Under the 32 mm aluminium top of a shaking platform, three upright plates stiffen a welded box, and each one also braces a bolted block that carries two hydraulic legs. Each leg pushes or pulls with up to 35 kN, mostly along the plate. Measured from the top's underside and the plate's centre line, the block covers 200 mm of width and 130 mm of height on the outer face and needs two M12 threads 49 mm down, 54 mm apart, and a true face round them after welding. A 10 mm floor, 410 mm long at this edge, meets the inner face with its upper side 94 mm down. Below the floor, an accelerometer sits 120 mm off centre and 122 mm down, on two M4 screws 34 mm apart. Slings and fixtures need threads too. The shop makes 30 a year.

This plate takes screws as well as welds, so it is much heavier than a mere closing sheet: 25 mm of 6061-T6, which welds to the top without trouble. With the pad on its face, that leaves 26 mm for an M12 thread. It is milled, since it needs bevels and a raised face that a flat cut can't give.

It is 410 mm wide to match the floor and 138 mm high, so that it reaches below the floor and offers the accelerometer a place. The lower corners are cut away by 30 × 42 mm.

Both upper edges are bevelled by 10 mm. The 5 mm left between them is too thick to melt through reliably, so after the first side is welded, the root is cut out from the other side down to sound metal. The second weld then joins the full thickness.

Welding pulls the plate out of true. Only a pad of 100 × 60 mm, 1 mm proud, therefore touches the block, and it is finished after welding. Four more M12 threads are there for slings and fixtures, and two blind M8 holes in the inner face take a reference sensor.

The upper two of those four sit 30 mm down. At 16 mm their threads would begin where the bevel ends, and a lifting eye's 30 mm collar would rest on the weld instead of the plate. At 30 mm there are 5 mm between collar and bevel.

The model, in CadQuery:

```python
"""Wall plate, drawn lying flat: y points up and is 0 at the edge under the top plate; z points outward and is 0 at the outer face."""

import math
import cadquery as cq

WALL_T = 25
WALL_W = 410
WALL_H = 138
WALL_TAPER = (30, 42)
WALL_HOLES = [(140, -30), (115, -80)]  # for slings and fixtures; the upper pair keeps a lifting eye's collar off the weld
WALL_SPARE_X = 60  # two blind holes in the inner face, level with the accelerometer, take a reference sensor
WALL_BEVEL = 10  # both edges against the top plate, for a K weld right through
ACCEL_X = 120
ACCEL_Z = -122
ACCEL_SCREWS = 34
BLOCK_FRONT_SCREWS = (27, -50)
BLOCK_SEAT_DEPTH = 1
PAD, PAD_AT, PAD_T = (100, 60), -50, 1
COARSE = {4: 0.7, 8: 1.25}
BOTH = (1, -1)


def tan(degrees):
    return math.tan(math.radians(degrees))


def tapped(size, screw_in):
    """A blind tapped hole, up from z = 0, for a screw that goes screw_in deep; the thread is drawn at its major diameter."""
    pitch = COARSE[size]
    thread_depth = math.ceil(screw_in + 1.5 * pitch)
    depth = thread_depth + math.ceil(2 * pitch)
    d = round(size - pitch + 0.01, 1)
    return (
        cq.Workplane("XZ")
        .polyline([
            (0, -1),
            (size / 2, -1),
            (size / 2, thread_depth),
            (d / 2, thread_depth),
            (d / 2, depth),
            (0, depth + d / 2 / tan(59)),
        ])
        .close()
        .revolve(360, (0, 0), (0, 1))
    )


WALL_HALF = [(WALL_W / 2 - WALL_TAPER[0], -WALL_H), (WALL_W / 2, WALL_TAPER[1] - WALL_H), (WALL_W / 2, 0)]
WALL_OUTLINE = WALL_HALF + [(-x, y) for x, y in WALL_HALF[::-1]]

x, y = BLOCK_FRONT_SCREWS
through = [(s * x, y + BLOCK_SEAT_DEPTH) for s in BOTH] + [(s * x, y) for x, y in WALL_HOLES for s in BOTH]

wall = (
    cq.Workplane("XY")
    .polyline(WALL_OUTLINE)
    .close()
    .extrude(-WALL_T)
    .faces(">Y")
    .edges("|X")
    .chamfer(WALL_BEVEL)
)
pad = cq.Workplane("XY").center(0, PAD_AT).rect(*PAD).extrude(PAD_T)
wall = (
    wall.union(pad)
    .faces(">Z")
    .workplane(origin=(0, 0, 0))
    .pushPoints(through)
    .hole(12)
)

for s in BOTH:
    wall = wall.cut(tapped(8, 12).translate((s * WALL_SPARE_X, ACCEL_Z, -WALL_T)))
    wall = wall.cut(tapped(4, 8).translate((ACCEL_X + s * ACCEL_SCREWS / 2, ACCEL_Z, -WALL_T)))

result = wall
```
